The winding key for a collectors' clockwork figure: it comes off before the figure walks, and lies loose in the pack. 30,000 a year.

The stem is 2.5 mm square with corners of 0.5 mm radius and a round nose. Two ears, 3.5 mm across, stop the key 9.3 mm from the nose. Measured inward from the nose, the nearest obstacle is the end of a crank pin at 7.8 mm, which can pass close below the stem. Whatever the fingers hold must turn outboard of it. The stem is 24 mm above the table, so stay within 20 mm of its axis.

Adults wind it with finger and thumb for 4.5 turns, and many go on when the spring is tight. Allow for 0.18 N m. It is handled often and seen up close, so it should look the part.

A square socket, a comfortable grip and a period look in one piece point to die-cast zinc, nickel-plated.

The socket is 10 mm deep, so the key stops on the stem's ears and never on its nose. It measures 2.8 mm square at the mouth and narrows by half a degree a side, which lets the core slide out and still leaves room for the 2.5 mm stem. A flared lead-in helps to find the stem, and at 3.3 mm it is still too small to swallow the ears.

The bow has two 10 mm lobes, 13 mm apart and pierced with 5 mm holes. It starts 9 mm from the mouth, well outboard of the crank pin, and reaches 11.5 mm from the axis.

At 180 N mm each lobe takes 180 / 13 = 14 N. The bow overlaps the shank by only 1.5 mm. If that strip alone took the load, 14 × 4.3 = 60 N mm would bend its 1.2 mm thickness with about 165 MPa. The shank is 4.4 mm across, with sides that slope toward the parting line.

The model, in CadQuery:

```python
"""Key."""

import cadquery as cq

ARBOR_SQUARE = 2.5
ARBOR_R = 0.5
KEY_SHANK, KEY_SOCKET, KEY_PLAY, KEY_DRAFT = (4.4, 13), 10, 0.3, 0.5  # the loose key goes on the stem's 2.5 square
KEY_BOW, KEY_SHEET, KEY_LOBE, KEY_PITCH, KEY_HOLE = 14, 1.2, 10, 13, 5


def key_socket():
    """The square hollow in the key's shank, with a lead-in at y = 0."""
    mouth = ARBOR_SQUARE + KEY_PLAY
    socket = cq.Workplane("ZX")
    for size, deep, taper in ((mouth, KEY_SOCKET, KEY_DRAFT), (mouth + 0.5, 0.5, 30)):
        square = cq.Sketch().rect(size, size).vertices().fillet(ARBOR_R + (size - mouth) / 2)
        socket = socket.union(cq.Workplane("ZX").placeSketch(square).extrude(deep, taper=taper))
    return socket


def key_form():
    """A butterfly bow on a square shank that lies along y."""
    half, top = KEY_SHANK[0] / 2, KEY_SHANK[0] / 2 - 0.1
    shank = (
        cq.Sketch()
        .polygon([(half, -top), (half, top), (0, half), (-half, top), (-half, -top), (0, -half), (half, -top)])
        .vertices("<X or >X")
        .fillet(1)
    )
    bow = (
        cq.Sketch()
        .rect(KEY_PITCH, KEY_LOBE / 2)
        .rarray(KEY_PITCH, 1, 2, 1)
        .circle(KEY_LOBE / 2)
        .circle(KEY_HOLE / 2, mode="s")
        .reset()
        .clean()
    )
    sheet = cq.Workplane("XY", origin=(0, KEY_BOW, 0)).placeSketch(bow).extrude(KEY_SHEET / 2, both=True)
    return cq.Workplane("ZX").placeSketch(shank).extrude(KEY_SHANK[1]).union(sheet)


result = key_form().cut(key_socket())
```
